Under the stop button of a garden robot, one part must hinge the button and carry the magnets that keep two switches on. Datum: middle of the hinge axis; x forward, y along the axis, z up, mm.

- Two bearing forks at |y| 32.6 to 35.6 have slots 3.54 wide, open upward.
- The button has two Ø6 posts at (-31, ±26) that end at z -8.5, bored for 2.9 mm screws.
- Two magnets, Ø4 × 2, face up at (-45, ±12), 1 below switches whose faces are at z -7.5.
- At rest it is stopped by the underside of a pocket floor at z -4.5, behind x -6.6.
- A press turns it 6.7°, the rear going down. A lid lies at z -19.5, and a cover at z 2.5 above the hinge.
- Two springs push the button up with 7 N in all at full travel; a press at its front edge puts 7 N on each bearing.
- Damp air, outdoors. 20,000 a year.

The switches need their magnets in the same place at every release, so the lever should be stiff and creep little. PA6-GF30, injection moulded, does both.

A 3 mm plate lies against the button's posts at z -8.5, with two holes for the screws. It is 64 mm wide at the hinge and narrows to 36 mm at its rear edge. The magnets sit just ahead of that edge, in pockets 2 mm deep. At full travel its rear edge stays about 2 mm above the lid.

An upright wall at the front lifts the hinge to its axis. At each end stands a trunnion of Ø3.3, which leaves 0.12 mm a side in the slot. The 7 N acts about 2 mm out from the wall, so it bends the trunnion with only 4 MPa. The mould parts through the trunnions, so they need no slides.

A small peg at x -43 meets the pocket floor and sets the rest position close to the magnets, where it controls their gap best.

CAD program (CadQuery, mm):

```python
"""Stop lever. Hinges the button ahead of its front edge, so that a press anywhere swings it alike, and draws a magnet away from each sensor.

Drawn in the robot's coordinates: the middle of the hinge axis, the brief's datum, is at (267, 0, 251.5)."""

import math
import cadquery as cq

WALL = 3
SIDES = (-1, 1)  # right, left
TAPPING = {2.9: (2.3, 3.3, 6), 3.9: (3.1, 4.3, 7.6), 4.8: (3.8, 5.3, 9)}
STOP_X = 236
STOP_FLOOR = 250
STOP_POST_Y, STOP_PIVOT, STOP_AXLE_D, STOP_BEARING_Y, LEVER_Z, STOP_SENSORS = 26, (267, 251.5), 3.3, 43, 240, [(222, s * 12) for s in SIDES]


def slope(degrees):
    return math.tan(math.radians(degrees))


LEVER_TOP = LEVER_Z + WALL

(x, z), half, rear = STOP_PIVOT, STOP_POST_Y + 6, STOP_SENSORS[0][0] - 4

plate = (
    cq.Workplane("XY", origin=(0, 0, LEVER_Z))
    .polyline([(rear, -18), (STOP_X - 4, -half), (x + 1.9, -half), (x + 1.9, half), (STOP_X - 4, half), (rear, 18)])
    .close()
    .extrude(WALL)
    .edges("|Z")
    .edges("not >X")
    .fillet(3)
    .faces(">Z")
    .workplane(origin=(0, 0, 0))
    .pushPoints(STOP_SENSORS)
    .hole(4.1, 2)
    .pushPoints([(STOP_X, s * STOP_POST_Y) for s in SIDES])
    .hole(TAPPING[2.9][1])
)

wall = (
    cq.Workplane("XY", origin=(x, 0, LEVER_TOP))
    .rect(3.8, 2 * half)
    .workplane(offset=z + 1.8 - LEVER_TOP)
    .rect(3.5, 2 * half + 0.25)
    .loft(ruled=True)
)

axle = cq.Workplane("XZ", origin=(x, 0, z)).circle(STOP_AXLE_D / 2).extrude(STOP_BEARING_Y - 5, both=True)

# rests under the pocket's floor
rest_top = STOP_FLOOR - WALL
rest_height = rest_top - (LEVER_TOP - 1)
rest = cq.Workplane(
    obj=cq.Solid.makeCone(
        3 / 2,
        3 / 2 + rest_height * slope(1),
        rest_height,
        cq.Vector(rear + 6, 0, rest_top),
        cq.Vector(0, 0, -1),
    )
)

result = plate.union(wall).union(axle).union(rest)
```
